We need a carrier for a drone's flight computer that also takes away its heat: 4.5 W, in air up to 35 °C.

Datum: the computer's centre, y toward the nose. The board is 58 x 40 mm and hangs below your part on 5 mm spacers with M2 studs at (±25.5, ±16.5). Its processor, 14 mm square, is at the centre and reaches you through a soft thermal pad. Your part hangs in turn from four soft dampers at (±15, ±11), whose grooves are 4.4 mm across and 1 mm wide. A blower ahead sends air over the top.

The plate above is 8.7 mm over your upper face. If a hand pushes the computer up, the rear must touch first, within 5 mm of travel, on a bare earthed strip at y -21 to -25, x ±24. Everything hung on the dampers should stay near 30 g. 25 a year.

Carrying and cooling call for one thin metal sheet. The dampers' grooves set its thickness at 1 mm. I take aluminium 5052-H32: it conducts well, bends at a 1 mm inside radius, and at this size weighs about 7 g of the 30 g allowed. Laser cutting and one bend need no tool.

The sheet repeats the board's 58 x 40 mm outline, so all of that area gives heat to the blower's air. It has 2.2 mm holes for the studs and 4.4 mm holes for the dampers.

At the rear a lip 44 mm wide turns up, 6 mm high over the sheet's underside. It stiffens the sheet and is also the stop: it meets the plate after 3.7 mm, on the earthed strip. The front edge stays flat, so the air comes in freely.

The model, in build123d:

```python
"""Tray. Heat spreader and carrier of the main board, open to the blower and stiffened by a lip at the rear."""

from build123d import *

M2_CLEAR = 2.2
MAIN_L = 58
MAIN_W = 40
MAIN_HOLE_X = 25.5
MAIN_HOLE_Y = 16.5
TRAY_T, TRAY_BEND_R, TRAY_LIP_H, TRAY_LIP_Y, TRAY_LIP_W, TRAY_CORNER_R = 1, 1, 6, 23, 44, 2
DAMPER_X = 15
DAMPER_Y = 11
DAMPER_NECK = 4.4
SIDES = (1, -1)


def four(x, y, middle=0):
    return [(i * x, middle + j * y) for j in SIDES for i in SIDES]


MAIN_HOLES = four(MAIN_HOLE_X, MAIN_HOLE_Y)


def main_outline():
    with BuildSketch() as outline:
        RectangleRounded(MAIN_L, MAIN_W, TRAY_CORNER_R)
    return outline.sketch


outer, inner = -TRAY_LIP_Y, TRAY_T - TRAY_LIP_Y
with BuildPart() as tray:
    extrude(main_outline(), amount=TRAY_T)
    with BuildSketch(Plane.YZ) as lip:
        Polygon((0, 0), (outer, 0), (outer, TRAY_LIP_H), (inner, TRAY_LIP_H), (inner, TRAY_T), (0, TRAY_T), align=None)
        fillet(lip.vertices().sort_by_distance((inner, TRAY_T, 0))[0], TRAY_BEND_R)
        fillet(lip.vertices().sort_by_distance((outer, 0, 0))[0], TRAY_BEND_R + TRAY_T)
    extrude(amount=TRAY_LIP_W / 2, both=True)
    with Locations(*MAIN_HOLES):
        Hole(M2_CLEAR / 2)
    with Locations(*four(DAMPER_X, DAMPER_Y)):
        Hole(DAMPER_NECK / 2)

result = tray.part
```
